A level arm has to hang on the carriage of an upright axis. This plate joins them. Measure u upward and v along the arm, both from the plate's middle.

Behind it are two legs, at v ±33.5, each 8 wide and 132 long. They stand 3 mm proud of the plane where the plate's back must lie, and have M5 threads at u ±30 and ±60. In front is the arm's flat back, 110 high in u and much longer than the plate in v. It has M6 threads, 10 deep, at u ±33.5, v ±45, and two reamed 6 mm holes at u −33.5, v 20 and u 33.5, v −20.

The arm goes on first and stays on while the plate is hung. In a crash, 3,600 N acts along v, 108 mm in front of the plate. 120 are needed yearly.

The arm hides everything within u ±55, so only the legs' threads at u ±60 can be reached afterwards. The 9.5 mm counterbores there end at u 55.25, just clear of the arm. Four M5 screws hang the plate.

They are enough. The crash load acts 119 mm from the legs' tops: 3,600 × 119 / 67 = 6.4 kN on a row of two, or 3.2 kN each.

The arm is held from behind by four M6 screws, sunk 7.5 mm so that nothing stands out towards the axis. Two pins pressed into the front set it square.

The plate is milled from 6061, 174 × 110 × 14 mm. Grooves 8.1 wide and 3 deep in the back fit over the legs and take the side force off the screws. Spare M6 threads in the face and M5 in the ends are left for attachments. The two M6 at u 0 are hidden by the arm and can be left out.

CAD program (CadQuery, mm):

```python
"""Z plate. x is u and y is v; z runs forward to the arm, and the plate's back lies at z = 51."""

import math
import cadquery as cq

PITCH = {5: 0.8}
CLEARANCE = {5: 5.5, 6: 6.6}
COUNTERBORE = {5: 9.5, 6: 11}
DRILL_POINT = 140
DOWEL = 6
PRESS = 0.02


def blind_hole(d, depth, core_d, core_depth, lead=0):
    """A cutter for a tapped or reamed blind hole: its mouth is at the origin and it goes down."""
    tip = core_d / 2 / math.tan(math.radians(DRILL_POINT / 2))
    side = [(d / 2 + lead, 0), (d / 2, -lead)] if lead else [(d / 2, 0)]
    side += [(d / 2, -depth), (core_d / 2, -depth), (core_d / 2, -core_depth), (0, -core_depth - tip)]
    return cq.Workplane("XZ").polyline([(0, 0), *side]).close().revolve(360, (0, 0), (0, 1))


MODULE_W = 110
ROW = 33.5  # rails from the middle
LEG_W = 8
LEG_TOP = 54
PLATE_L, PLATE_FOOT, PLATE_TOP, PLATE_BOLTS, PLATE_SPARE = 174, 51, 65, (30, 60), 74
ARM_BOLTS = 45
ARM_PINS = 20
PLATE_T, LEG_PLAY = PLATE_TOP - PLATE_FOOT, 0.1

plate = (
    cq.Workplane("XY", origin=(0, 0, PLATE_FOOT))
    .box(PLATE_L, MODULE_W, PLATE_T, centered=(True, True, False))
    # groove for a leg
    .faces("<Z").workplane(origin=(0, 0, PLATE_FOOT))
    .rarray(1, 2 * ROW, 1, 2)
    .rect(PLATE_L, LEG_W + LEG_PLAY)
    .cutBlind(-(LEG_TOP - PLATE_FOOT))
)

# M6 tapped through
plate = (
    plate.faces(">Z").workplane(origin=(0, 0, PLATE_TOP))
    .pushPoints([(x, y) for x in (-PLATE_SPARE, 0, PLATE_SPARE) for y in (-ROW, ROW)]
                + [(-PLATE_SPARE, 0), (PLATE_SPARE, 0)])
    .hole(6)
)

# M5 tapped into the ends
tap_depth = round(5 + 1.6 * PITCH[5], 1)
tap = blind_hole(5, tap_depth, 5 - PITCH[5], tap_depth + 1.7 * PITCH[5])
for s in (-1, 1):
    end_tap = tap.rotate((0, 0, 0), (0, 1, 0), s * 90)
    for y in (-ROW, ROW):
        plate = plate.cut(end_tap.translate((s * PLATE_L / 2, y, 59)))

# screws into the legs
plate = (
    plate.faces(">Z").workplane(origin=(0, 0, PLATE_TOP))
    .rarray(2 * PLATE_BOLTS[1], 2 * ROW, 2, 2)
    .cboreHole(CLEARANCE[5], COUNTERBORE[5], 5.5)
)

# screws into the arm, from the back
plate = (
    plate.faces("<Z").workplane(origin=(0, 0, PLATE_FOOT))
    .rarray(2 * ROW, 2 * ARM_BOLTS, 2, 2)
    .cboreHole(CLEARANCE[6], COUNTERBORE[6], 7.5)
)

# dowel pins, pressed in
pin = blind_hole(DOWEL - PRESS, 8, DOWEL - 0.2, 8.5, lead=0.3)
for s in (-1, 1):
    plate = plate.cut(pin.translate((-s * ROW, s * ARM_PINS, PLATE_TOP)))

result = plate
```
